A spreader wheel is made of two dished halves joined back to back. This is the outboard half, the one with the valve. Datum: the plane where the halves meet, and the wheel's axis.

- Tyre: tubeless 15 x 6.00-6. Its bead needs a seat 152.4 mm in diameter at the flange, tapering 5°, with the flange's face 57.15 mm from the datum plane. The tyre is levered on over the flange.
- Hub: a steel tube of 25.4 mm outside diameter, welded in.
- Valve: snap-in, for an 11.5 mm hole, with its stem bent 45°. The stem must end up parallel to the axle, pointing outward.
- The joint between the halves must be able to hold air.
- Loads: 360 N down, and 180 N sideways at the tread, 185 mm from the axis.
- Water must not stay trapped around the hub.
- 40,000 a year, in salt and wet.

At 40,000 a year this is a pressing, in 1.5 mm DC01, a soft steel that draws well. All walls open toward the mouth and the bends are 5 mm at the middle of the sheet.

From the bead seat the wall drops at 45° into a well of 45 mm radius. The bead needs that room on one side while it is levered over the flange on the other. The same slope takes the 11.5 mm valve hole at 59 mm radius, and the 45° stem then points straight out along the axle.

A flat ring between about 36 and 43 mm radius meets the other half and takes an airtight seam weld. Inside it, the web cones 15 mm away from the datum plane before it reaches the hub. Two such halves grip the tube about 31 mm apart, so the 33 N m from a side push becomes roughly 1 kN at each weld. Flat webs lying together would see about ten times that.

A 4 mm hole in the cone drains the space round the hub. The flange's edge turns away from the tyre.

The model, in FreeCAD:

```python
"""Valve rim half."""

from math import cos, radians, tan
import FreeCAD as App
import Part
from FreeCAD import Vector

TUBE_D = 25.4
DRAIN_D = 4
RIM_T = 1.5
RIM_R = 84.5
RIM_FILLET = 5
SEAT_R = 76.2
SEAT_HALF = 57.15
SEAT_TAPER = 5
RIM_HOLE, RIM_HALF = TUBE_D + 0.3, SEAT_HALF + RIM_T / 2
RIM_BOSS_R, RIM_SPREAD, WELL_R, WELL_H = 19, 15, 45, 28  # the webs part toward the hub, to bear side loads
RIM_LIP, RIM_LIP_ANGLE = 4.5, 70  # the flange's edge is turned away from the tyre
SEAT_MID = SEAT_R - RIM_T / 2 + RIM_T / 2 * tan(radians(SEAT_TAPER))
RIM_PROFILE = [(RIM_BOSS_R, RIM_T / 2 + RIM_SPREAD), (RIM_BOSS_R + RIM_SPREAD, RIM_T / 2), (WELL_R, RIM_T / 2),
               (SEAT_MID - (RIM_HALF - RIM_T / 2 - WELL_H) * tan(radians(SEAT_TAPER)), RIM_T / 2 + WELL_H), (SEAT_MID, RIM_HALF), (RIM_R, RIM_HALF),
               (RIM_R + 2 * RIM_LIP / tan(radians(RIM_LIP_ANGLE)), RIM_HALF + 2 * RIM_LIP)]  # middle of the sheet, as drawn before trimming
VALVE_HOLE, VALVE_R, RIM_DRAIN_R = 11.5, 59, 28  # snap-in valve


def sheet_side(points):
    """Edges of the sheet's side to the right of points, its middle, with the bends rounded."""
    ways = [(b - a).normalize() for a, b in zip(points, points[1:])]
    sides = [Vector(way.z, 0, -way.x) * (RIM_T / 2) for way in ways]
    edges = []
    start = points[0] + sides[0]
    for i, corner in enumerate(points[1:-1]):
        way_in, way_out = ways[i], ways[i + 1]
        turn = way_in.getAngle(way_out)
        reach = RIM_FILLET * tan(turn / 2)
        bend_start = corner - way_in * reach + sides[i]
        bend_end = corner + way_out * reach + sides[i + 1]
        bend_mid = (corner + (way_out - way_in).normalize() * (RIM_FILLET / cos(turn / 2) - RIM_FILLET)
                    + (sides[i] + sides[i + 1]).normalize() * (RIM_T / 2))
        edges.append(Part.LineSegment(start, bend_start).toShape())
        edges.append(Part.Arc(bend_start, bend_mid, bend_end).toShape())
        start = bend_end
    edges.append(Part.LineSegment(start, points[-1] + sides[-1]).toShape())
    return edges


def rim_sheet(inner, top):
    """The pressed shape of a rim half, outside the radius inner and below top."""
    points = [Vector(x, 0, z) for x, z in [(inner - 1, RIM_PROFILE[0][1]), *RIM_PROFILE]]
    below = sheet_side(points)
    above = sheet_side(points[::-1])
    outer_end = Part.LineSegment(below[-1].Vertexes[-1].Point, above[0].Vertexes[0].Point).toShape()
    inner_end = Part.LineSegment(above[-1].Vertexes[-1].Point, below[0].Vertexes[0].Point).toShape()
    outline = Part.Wire([*below, outer_end, *above, inner_end])
    sheet = Part.Face(outline).revolve(Vector(0, 0, 0), Vector(0, 0, 1), 360)
    base = Vector(0, 0, -top)
    trim = Part.makeCylinder(2 * RIM_R, 2 * top, base).cut(Part.makeCylinder(inner, 2 * top, base))
    return sheet.common(trim)


VALVE_AT, VALVE_WAY = (VALVE_R, 0, VALVE_R - WELL_R + RIM_T / 2), (-1, 0, 1)
RIM_HOLES = [(VALVE_AT, VALVE_WAY, VALVE_HOLE), ((RIM_DRAIN_R, 0, RIM_BOSS_R + RIM_SPREAD - RIM_DRAIN_R + RIM_T / 2), (1, 0, 1), DRAIN_D)]


half = rim_sheet(RIM_HOLE / 2, RIM_HALF + RIM_LIP)
for point, way, d in RIM_HOLES:
    axis = Vector(*way).normalize()
    drill = Part.makeCylinder(d / 2, 2 * 3, Vector(*point) - axis * 3, axis)
    half = half.cut(drill)

result = half
Part.show(result)
```
